Clean-water tank for a ride-on scrubber, 400 a year. Datum: floor (z), centreline (x, left positive), tank's rear face (y, ahead positive); mm.

- At least 50 L of detergent solution, within 800 long, 570 wide, 640 high.
- Free from the rear, and open above: a battery pack 396 wide to y 362, then another tank to y 645, which narrows from 391 wide at the pack to 376. Above z 392 that tank also runs back over the pack to y 155, where it is 402 wide.
- That tank's shoulders, with 1.1 kN of rider, rest at z 450 back to y 675, then on a slope to z 625 at y 155.
- M8 below: x ±150, y 715; x ±240, y 40. M8 on a ledge at z 420, for electrics: x ±240, y 38 and 105.
- M5 at the rear: x ±233, z 100 and 380; x -247, z 340. At the front: x 0, z 140 and 400.
- Holes: outlet 20 below, x 221, y 620; filler 50, left flank, y 210, z 554; level switch 22, right inner wall, y 433, z 50; sight tube 12, rear, x -247, z 40.

The free space turns the tank into a U, closed in front and open to the rear. Rotomoulding makes such a hollow body in one piece, with a tool that 400 a year can pay for. I use HDPE with 6 mm walls.

The core of the bay draws out to the rear, so each bay wall opens by 1.5 degrees. Most edges have 10 mm radii.

Water stands about 530 mm deep at the filler, which is 5 kPa at the foot, and the long bay walls would bulge. Each has a groove that reaches to 24 mm from the outer flank. Three 18 mm holes in its floor take plugs that tie it to that flank.

Above z 450 the two sides are separate, and only the left has the filler. A 6 mm breather at the crest of the right side lets its air out.

Threads come as welded-in bosses, for which I drill 24 mm holes (M8) and 14 mm holes (M5).

The part in build123d (millimetres):

```python
"""Solution tank.

Here z is the brief's z plus 280, and y runs to the rear: it is 1140 less the brief's y. x is the same.
"""

import functools
import math
from build123d import *

CUT, KEEP = Mode.SUBTRACT, Mode.INTERSECT
DOWN = (0, 0, -1)
BACK = (0, 1, 0)
LEFT = (1, 0, 0)
RIGHT = (-1, 0, 0)
SIDES = (-1, 1)


def sin(degrees):
    return math.sin(math.radians(degrees))


def cos(degrees):
    return math.cos(math.radians(degrees))


def tan(degrees):
    return math.tan(math.radians(degrees))


def level(z):
    """Sketch plane for (x, y); it faces up."""
    return Plane.XY.offset(z)


def front(y):
    """Sketch plane for (x, z); it faces ahead."""
    return Plane.XZ.offset(-y)


def side(x):
    """Sketch plane for (y, z); it faces left."""
    return Plane.YZ.offset(x)


def flank(s, x):
    """A plane that looks outward on side s; its u is s times y."""
    return Plane((s * x, 0, 0), x_dir=(0, s, 0), z_dir=(s, 0, 0))


def under(z):
    """A plane that looks down; its u is -x."""
    return Plane((0, 0, z), x_dir=RIGHT, z_dir=DOWN)


def back(y):
    """A plane that looks to the rear; its u is -x."""
    return Plane((0, y, 0), x_dir=RIGHT, z_dir=BACK)


def flipped(*spots):
    return [(-u, v) for u, v in spots]


def both(*half):
    """Corners or spots of the left half, followed by their mirror images."""
    return [*half, *((-c[0], *c[1:]) for c in reversed(half) if c[0])]


def grid(wide, high, u=0, v=0):
    return [(u + a * wide / 2, v + b * high / 2) for b in SIDES for a in SIDES]


def outline(*corners):
    """A face with these corners, each (u, v) or (u, v, radius)."""
    points, stops, edges = [Vector(c[0], c[1]) for c in corners], [], []
    for before, here, after, corner in zip(points[-1:] + points, points, points[1:] + points[:1], corners):
        if len(corner) < 3 or not corner[2]:
            stops.append([here])
            continue
        a, b = (before - here).normalized(), (after - here).normalized()
        half = a.get_angle(b) / 2
        leg, sag = corner[2] / tan(half), corner[2] / sin(half) - corner[2]
        stops.append([here + a * leg, here + (a + b).normalized() * sag, here + b * leg])
    for stop, following in zip(stops, stops[1:] + stops[:1]):
        if len(stop) == 3:
            edges.append(Edge.make_three_point_arc(*stop))
        if (following[0] - stop[-1]).length > 1e-6:
            edges.append(Edge.make_line(stop[-1], following[0]))
    face = Face(Wire(edges))
    return face if face.normal_at().Z > 0 else -face


def shifted(path, gap):
    """The path moved to its left by the gap; its corner radii follow."""
    points = [Vector(c[0], c[1]) for c in path]
    ways = [(b - a).normalized() for a, b in zip(points, points[1:])]
    moved = []
    for point, corner, a, b in zip(points, path, ways[:1] + ways, ways + ways[-1:]):
        spot = point + Vector(-a.Y - b.Y, a.X + b.X) * (gap / (1 + a.dot(b)))
        moved.append((spot.X, spot.Y, corner[2] - math.copysign(1, a.cross(b).Z) * gap if len(corner) > 2 and corner[2] else 0))
    return moved


def shrunk(corners, gap):
    """The face of an anticlockwise outline, smaller all round by the gap."""
    return outline(*shifted([corners[-1], *corners, corners[0]], gap)[1:-1])


def discs(diameter, *spots):
    return Sketch([Face(Wire.make_circle(diameter / 2, Plane((u, v, 0)))) for u, v in spots or [(0, 0)]])


def creases(part):
    """The edges at which two faces meet at an angle."""
    faces = {}
    for face in part.faces():
        for edge in face.edges():
            faces.setdefault(edge, []).append(face)
    return [e for e, f in faces.items() if len(f) == 2 and f[0].normal_at(e @ 0.5).get_angle(f[1].normal_at(e @ 0.5)) > 1]


@functools.cache
def room(skin, wall):
    """What lies inside an even wall under what the function skin gives."""
    return skin().solid().offset_3d([], -wall, kind=Kind.INTERSECTION)


BOSSES = {5: (14, 22, 3, 10), 8: (24, 36, 4, 16)}  # flanged spin-weld bosses by their thread: hole, flange, its height, depth of thread
HALF_WIDTH = 275
FLOOR_Z = 280
TANK_FRONT = 350
TANK_WALL, TANK_HALF, TANK_TOP, TANK_EDGE, TANK_CORNER, TANK_BOW, TANK_CROWN = 6, 270, 730, 10, 70, 22, 900
TANK_APEX = TANK_FRONT + TANK_CROWN * (math.hypot(1, TANK_BOW / TANK_HALF) - 1)
BAY_HALF, BAY_FRONT, BAY_DRAFT, STEP_Y, STEP_Z, REAR_Y, REAR_CORNER = 193, 487, 1.5, 985, 700, 1140, 12  # the bay widens toward the rear, where its core draws out
GROOVE_Y, GROOVE_Z, GROOVE_W, GROOVE_DRAFT, GROOVE_X = 590, 510, 42, 8, TANK_HALF - 24  # stiffens each bay wall
TIE_YS = (620, 780, 950)
TIE_D = 18
CHEEK_FOOT, CHEEK_TOP, CHEEK_CREST, SWOOSH, SWOOSH_RAMP = 465, 905, 20, 6, 14
BREATHER_X, BREATHER_D, BREATHER_LEAN = -238, 6, 20  # lets the air out of the right cheek, which has no filler
SWOOSH_FIELD = [(485, 294), (1126, 294), (1126, 614), (860, 525, 500), (485, 335)]
FLUTE_FROM, FLUTE_SLOPE, FLUTE_W, FLUTE_DEPTH = (600, 281), 22, 28, 3
TANK_INSERTS = both((150, 425), (240, 1100))
SHELF_INSERTS = both((240, 1035), (240, 1102))
OUTLET_AT, FILL_AT, SIGHT_AT, SIGHT_CLIP_Z, LOW_LEVEL_AT = (221, 520), (930, 834), (-247, 320), 620, (707, 330)
COVER_SCREWS = grid(466, 280, 0, 520)
CONDUIT_CLIPS = [(0, 420), (0, 680)]


def tank_plan(half, proud=0):
    """The bowed front that both tanks share."""
    return [(0, TANK_FRONT - proud, TANK_CROWN), (half, TANK_FRONT + TANK_BOW - proud, TANK_CORNER)]


def bay_half(y):
    return BAY_HALF + (y - BAY_FRONT) * tan(BAY_DRAFT)


def bay_wall(s, y, z):
    """A plane on the bay's wall on side s, which looks into the bay; its u runs to the rear."""
    return Plane((s * bay_half(y), y, z), x_dir=(s * sin(BAY_DRAFT), cos(BAY_DRAFT), 0), z_dir=(-s * cos(BAY_DRAFT), sin(BAY_DRAFT), 0))


def swoosh(s, wall):
    """The raised field on one flank of the tank, which sweeps up toward the rear."""
    foot, x = wall * math.tan(math.atan(SWOOSH / SWOOSH_RAMP) / 2), TANK_HALF - wall
    with BuildPart() as field:
        loft([side(s * (x + rise)) * shrunk(SWOOSH_FIELD, foot + run) for rise, run in ((0, 0), (SWOOSH, SWOOSH_RAMP))], ruled=True)
        flute = Plane((s * (x + SWOOSH), *FLUTE_FROM), x_dir=(s, 0, 0), z_dir=(0, cos(FLUTE_SLOPE), sin(FLUTE_SLOPE)))
        extrude(flute * outline((-FLUTE_DEPTH, 0, 12 + wall), (FLUTE_DEPTH, -FLUTE_W), (FLUTE_DEPTH, FLUTE_W)), amount=REAR_Y, mode=CUT)
    return field.part


def groove():
    lean = (GROOVE_X - BAY_HALF) * tan(GROOVE_DRAFT)
    with BuildPart() as core:
        extrude(front(REAR_Y) * outline(*both(*((x, GROOVE_Z + s * (GROOVE_W / 2 + more)) for x, s, more in ((BAY_HALF, -1, lean), (GROOVE_X, -1, 0), (GROOVE_X, 1, 0), (BAY_HALF, 1, lean))))), amount=REAR_Y - GROOVE_Y)
    return core.part


@functools.cache
def tank_skin():
    with BuildPart() as skin:
        extrude(level(FLOOR_Z) * outline(*both(*tank_plan(TANK_HALF), (TANK_HALF, REAR_Y, REAR_CORNER), (bay_half(REAR_Y), REAR_Y, REAR_CORNER), (BAY_HALF, BAY_FRONT, 25))), amount=CHEEK_TOP - FLOOR_Z)
        extrude(Plane.YZ * outline((0, FLOOR_Z), (0, TANK_TOP), (CHEEK_FOOT, TANK_TOP, 50), (STEP_Y, CHEEK_TOP, CHEEK_CREST), (STEP_Y, STEP_Z, 12), (1200, STEP_Z), (1200, FLOOR_Z)),
                amount=HALF_WIDTH, both=True, mode=KEEP)
        add(groove(), mode=CUT)
        fillet(creases(skin.part), TANK_EDGE)
    return skin.part


@functools.cache
def tank_form(wall):
    with BuildPart() as form:
        add([room(tank_skin, wall) if wall else tank_skin(), *(swoosh(s, wall) for s in SIDES)])
    return form.part


FILL_D = 50
OUTLET_D = 20
SIGHT_D = 12
LEVEL_HOLE = 22
SIGHT_CLIP_AT = (SIGHT_AT[0], SIGHT_CLIP_Z)
SMALL_BOSS, BIG_BOSS = BOSSES[5][0], BOSSES[8][0]
CREST_Z = CHEEK_TOP - CHEEK_CREST / math.tan(math.atan2(STEP_Y - CHEEK_FOOT, CHEEK_TOP - TANK_TOP) / 2)
BREATHER = Plane((BREATHER_X, STEP_Y - CHEEK_CREST, CREST_Z), x_dir=LEFT, z_dir=(0, sin(BREATHER_LEAN), cos(BREATHER_LEAN))).offset(CHEEK_CREST)
TANK_HOLES = [(under(FLOOR_Z), BIG_BOSS, flipped(*TANK_INSERTS)), (under(FLOOR_Z), OUTLET_D, flipped(OUTLET_AT)), (level(STEP_Z), BIG_BOSS, SHELF_INSERTS),
              (back(REAR_Y), SMALL_BOSS, [*COVER_SCREWS, *flipped(SIGHT_CLIP_AT)]), (back(REAR_Y), SIGHT_D, flipped(SIGHT_AT)), (front(TANK_APEX), SMALL_BOSS, CONDUIT_CLIPS), (BREATHER, BREATHER_D, [(0, 0)]),
              (flank(1, TANK_HALF), FILL_D, [FILL_AT]), (bay_wall(-1, *LOW_LEVEL_AT), LEVEL_HOLE, [(0, 0)]), *((flank(s, -GROOVE_X), TIE_D, [(s * y, GROOVE_Z) for y in TIE_YS]) for s in SIDES)]

with BuildPart() as tank:
    add(tank_form(0))
    add(tank_form(TANK_WALL), mode=CUT)
    for plane, diameter, spots in TANK_HOLES:
        extrude(plane * discs(diameter, *spots), amount=-TANK_WALL - 1, mode=CUT)

result = tank.part
```
